This tray closes a bench instrument from below and carries up to 18 kg. Dimensions are in mm from the footprint's centre on the bench: x right, y back, z up.

- Cover: meets it at z 70, around three merged rectangles: x −290 to 141, y −189 to 151; x −181 to 290, y −195 to 152; x ±269, y 17 to 195. M4 from below at (−274,−160), (−274,130), z 150; (276,−175), (276,130), z 70.
- Equipment plate: z 58, M4 from below at (−240,−100), (−240,120), (−160,45), (118,−140), (142,75), (245,105).
- Feet: 20 across, 4 high, at (±248,−126), (±248,150).
- Power supply: M3 at (−109,120), (−31,120).
- Fan: 80 square at (195,−100), M4 at (159,−136), (231,−64).
- Rear connectors: x 138 to 236, z 18 to 50; M3 at x 115 and 245, z 34.
- Transport key: passes at (−136,−17).

Air must leave at the left. Mains inside; 600 a year.

The base needs many posts, openings and a matching seam, 600 times a year, with mains inside. I injection mould it in flame-retardant ABS, with 4 mm walls, 3.2 mm where the rim steps in at the left and front, and 2 degrees of draft, about 1 on the posts.

A rim follows the cover's outline and steps in to a narrower plinth. An upstanding lip, 2.5 mm high, locates the cover and covers the seam.

The screw posts are 16 mm across at the top and hollow from below, which avoids thick lumps of plastic and lets the M4 heads sit inside. Each ends in a 4 mm land with a 5.5 mm hole, so the screws can float by the moulding's scatter; 9 mm washers under their heads span the hole. The two left posts rise to z 150 to reach the cover's bosses.

Air enters through nine slots under the fan and leaves through 22 slots, 2.8 x 36 mm, giving about 2,200 mm². Slides in the mould form these side slots and the rear window. Four pads bring the feet 5 mm below the floor.

The part in CadQuery (millimetres):

```python
"""Base."""

import math
import cadquery as cq

CLEAR = 3.4


def sin(angle): return math.sin(math.radians(angle))


def cos(angle): return math.cos(math.radians(angle))


def tan(angle): return math.tan(math.radians(angle))


def grid(x, y, dx, dy): return sorted({(x + i * dx / 2, y + j * dy / 2) for i in (-1, 1) for j in (-1, 1)})


def row(middle, pitch, count): return [middle + pitch * (i - (count - 1) / 2) for i in range(count)]


def level(points, z): return [(x, y, z) for x, y in points]


def moved(place, points): return [(place[0] + x, place[1] + y) for x, y in points]


def grown(box, by): return box[0] - by, box[1] + by, box[2] - by, box[3] + by


WALL, DRAFT, SEAM_Z, EDGE_R = 4, 2, 70, 3
CORNER_R = 7
HALF_WIDTH, HALF_DEPTH = 290, 195
MAIN_RIGHT, MAIN_FRONT, MAIN_BACK = 141, -189, 151
HUMP_HALF, HUMP_FRONT = 269, 17
SHELF_BACK, BEAD_LEFT, BEAD_R = 152, -181, 15
MAIN = (-HALF_WIDTH, MAIN_RIGHT, MAIN_FRONT, MAIN_BACK)
HUMP = (-HUMP_HALF, HUMP_HALF, HUMP_FRONT, HALF_DEPTH)
RIM_Z, RIM_R, PLINTH_Z, PLINTH_HALF, PLINTH_FRONT, PLINTH_BACK = 54, 10, 9, 267, -163, 187
FLOOR_Z = PLINTH_Z + WALL
GROOVE_PITCH, GROOVE_DEPTH = 11.3, 0.8
VENTS, VENT_SIZE, VENT_Z = row(-79, 5.5, 22), (2.8, 36), 32
FEET, FOOT_D, FOOT_H = grid(0, 12, 496, 276), 20, 4
COVER_POSTS = level([(-274, -160), (-274, 130)], 150) + level([(276, -175), (276, 130)], SEAM_Z)
LIP_H = 2.5
LIP_T = 1.8
POST_D, POST_HOLLOW, POST_HOLE = 16, 10.5, 5.5  # the M4 screws float by the moulding's scatter
PORT_Y = -75.5
WELL_PITCH = 9
DECK_Z = 58
DECK_POSTS = [(-240, -100), (-240, 120), (-160, 45), (118, -140), (142, 75), (245, 105)]
FOCUS, SPOT_FACE = (-13, -78, 111), (6.5, 1)
PARK_X = FOCUS[0] + WELL_PITCH / 2
LOCK = (5, 45)
LOCK_AT = (-127.5, 58.5)
LOCK_SPOT = moved((PARK_X, PORT_Y), [LOCK_AT])[0]
SUPPLY_AT = (-70, 120)
SUPPLY_HOLES = grid(0, 0, 78, 0)
FAN_AT = (195, -100)
FAN_HOLES = grid(0, 0, 71.5, 71.5)[::3]
FAN_HOLE_D = 4.5
SUPPLY_SCREWS, FAN_SCREWS = moved(SUPPLY_AT, SUPPLY_HOLES), moved(FAN_AT, FAN_HOLES)
REAR_Z = 34
REAR_WINDOW = (-42, 56, -16.5, 16.5)
REAR_SCREWS = grid(0, 0, 130, 0)
REAR = cq.Plane(
    origin=(180, PLINTH_BACK - WALL - (RIM_Z - REAR_Z) * tan(DRAFT), REAR_Z),
    xDir=(1, 0, 0),
    normal=(0, -cos(DRAFT), sin(DRAFT)),
)


def block(x0, x1, y0, y1, z0, z1, r=0, taper=DRAFT, plane="XY"):
    """A rectangle drawn at z0 and extruded to z1."""
    plan = cq.Sketch().rect(x1 - x0, y1 - y0)
    if r:
        plan = plan.vertices().fillet(r)
    return (
        cq.Workplane(plane)
        .workplane(offset=z0)
        .center((x0 + x1) / 2, (y0 + y1) / 2)
        .placeSketch(plan)
        .extrude(z1 - z0, taper=taper)
    )


def pillar(d, z0, z1, at, top):
    cone = cq.Solid.makeCone(d / 2, top / 2, z1 - z0)
    return cq.Workplane("XY", origin=(0, 0, z0)).pushPoints(at).eachpoint(lambda loc: cone.moved(loc), True)


def hull(box, top, inset, r):
    """A drafted body above the seam; inset gives the room inside."""
    x0, x1, y0, y1 = box
    lean = inset / cos(DRAFT)
    body = block(x0 + inset, x1 - inset, y0 + lean, y1 - lean, SEAM_Z, top - inset)
    body = body.faces(">Z").edges("|X").fillet(max(r - inset, 2))
    return (
        body.faces("<X or >X").edges()
        .filter(lambda e: e.Center().z > SEAM_Z + 1)
        .fillet(1 if inset else EDGE_R)
    )


def shelf(top, inset, r):
    """The right-hand part of the rim, which runs out as a bead along the front."""
    box = grown((BEAD_LEFT, HALF_WIDTH + 40, -HALF_DEPTH, SHELF_BACK), -inset)
    body = block(*box, SEAM_Z, top - inset, r=BEAD_R - inset)
    body = body.faces(">Z").edges().fillet(r - inset)
    body = body.intersect(block(-HALF_WIDTH, HALF_WIDTH - inset, -HALF_WIDTH, HALF_WIDTH, SEAM_Z, top + 1))
    return (
        body.faces(">X").edges()
        .filter(lambda e: e.Center().z > SEAM_Z + 1)
        .fillet(1 if inset else EDGE_R)
    )


def rebate(width):
    """The outline of the room at the seam, grown by width and raised to the lip's height."""
    by, heights = width - WALL, (SEAM_Z, SEAM_Z + LIP_H)
    bead = (BEAD_LEFT, HALF_WIDTH - 40, -HALF_DEPTH, SHELF_BACK)
    room = block(*grown(bead, by), *heights, r=BEAD_R + by, taper=0)
    for box in ((0, HALF_WIDTH, -HALF_DEPTH, SHELF_BACK), MAIN, HUMP):
        room = room.union(block(*grown(box, by), *heights, r=1 + width, taper=0))
    return room


def base_body(inset):
    """The rim and plinth, built upside down on the seam and mirrored."""
    top = 2 * SEAM_Z - RIM_Z
    rim = (
        shelf(top, inset, RIM_R)
        .union(hull(MAIN, top + inset / 5, inset, RIM_R))
        .union(hull(HUMP, top + inset / 10, inset, CORNER_R))
    )
    box = grown((-PLINTH_HALF, PLINTH_HALF, PLINTH_FRONT, PLINTH_BACK), 6 * tan(DRAFT) - inset)
    plinth = block(*box, top - 6, 2 * SEAM_Z - PLINTH_Z - inset, r=3 if inset else 4)
    plinth = plinth.faces(">Z").edges().fillet(1 if inset else 2)
    return plinth.union(rim).mirror("XY", (0, 0, SEAM_Z))


def plinth_face(turn):
    """A plane across one drafted side of the plinth: x along it, y outward, z down from the rim."""
    origin = {0: (0, PLINTH_FRONT), 90: (PLINTH_HALF, 0), -90: (-PLINTH_HALF, 0)}[turn]
    return cq.Plane(
        origin=(*origin, RIM_Z),
        xDir=(cos(turn), sin(turn), 0),
        normal=(-sin(turn) * sin(DRAFT), cos(turn) * sin(DRAFT), -cos(DRAFT)),
    )


def plinth_grooves():
    sides = row((PLINTH_FRONT + PLINTH_BACK) / 2, GROOVE_PITCH, 30)
    spots = {
        0: row(0, GROOVE_PITCH, 46),
        90: sides,
        -90: [-y for y in sides if not VENTS[0] - 4 < y < VENTS[-1] + 4],
    }
    grooves = []
    for turn, places in spots.items():
        groove = cq.Workplane(plinth_face(turn)).workplane(offset=2)
        for u in places:
            groove = groove.polyline(
                [(u - 2, 0.5), (u + 2, 0.5), (u + 1, -GROOVE_DEPTH), (u - 1, -GROOVE_DEPTH)]
            ).close()
        grooves.append(groove.extrude(RIM_Z - 2))
    return grooves


def base_posts(): return [(x, y, PLINTH_Z, DECK_Z) for x, y in DECK_POSTS] + [(x, y, RIM_Z, z) for x, y, z in COVER_POSTS]


def vent_slots(reach):
    spread = 2 * reach * tan(1)
    return (
        cq.Workplane("YZ", origin=(-PLINTH_HALF + WALL + 3 - reach, 0, 0))
        .pushPoints([(y, VENT_Z) for y in VENTS])
        .rect(VENT_SIZE[0] + spread, VENT_SIZE[1] + spread)
        .extrude(reach, taper=1)
    )


def rear_window(reach):
    spread = reach * tan(DRAFT + 1)
    window = block(*grown(REAR_WINDOW, spread), -reach, 0, r=2 + spread, taper=DRAFT + 1, plane=REAR)
    screws = [REAR.toWorldCoords(p) for p in level(REAR_SCREWS, -WALL / 2)]
    holes = (
        cq.Workplane("XZ", origin=(0, REAR.origin.y + reach, 0))
        .pushPoints([(p.x, p.z) for p in screws])
        .circle((CLEAR + 0.2) / 2)
        .extrude(reach + 1)
    )
    return window.union(holes)


def fan_grille():
    spread = 2 * WALL * tan(DRAFT)
    grille = cq.Workplane(cq.Plane(origin=(*FAN_AT, FLOOR_Z), xDir=(1, 0, 0), normal=(0, 0, -1)))
    for u in row(0, 8, 9):
        length = 2 * round(math.sqrt(38 ** 2 - u ** 2))
        grille = grille.moveTo(u, 0).slot2D(length + spread, 4.5 + spread, 90)
    return grille.extrude(WALL, taper=DRAFT)


base = (
    base_body(0)
    .union(pillar(FOOT_D + 2, FOOT_H, PLINTH_Z, FEET, FOOT_D + 3))
    .cut(pillar(SPOT_FACE[0] + 0.2, PLINTH_Z, PLINTH_Z + SPOT_FACE[1], SUPPLY_SCREWS, SPOT_FACE[0]))
    .cut(base_body(WALL))
    .union(rebate(LIP_T).cut(rebate(0.1)))
)

for x, y, z0, z1 in base_posts():
    base = base.union(pillar(POST_D + (z1 - z0) / 26, z0 + WALL - 1, z1, [(x, y)], POST_D))
    base = base.cut(pillar(POST_HOLE, z1 - WALL, z1, [(x, y)], POST_HOLE + 0.1))
    # the hollow of each screw post, open from below
    base = base.cut(pillar(POST_HOLLOW + (z1 - z0) / 28, z0, z1 - WALL, [(x, y)], POST_HOLLOW))

base = base.cut(pillar(FOOT_D - 6, FOOT_H + WALL, FLOOR_Z, FEET, FOOT_D - 5))
for d, at in ((CLEAR, SUPPLY_SCREWS), (FAN_HOLE_D, FAN_SCREWS), (LOCK[0] + 1, [LOCK_SPOT])):
    base = base.cut(pillar(d, PLINTH_Z, FLOOR_Z, at, d + 0.2))

for tool in (fan_grille(), vent_slots(WALL + 5), rear_window(WALL + 2), *plinth_grooves()):
    base = base.cut(tool)

result = base
```
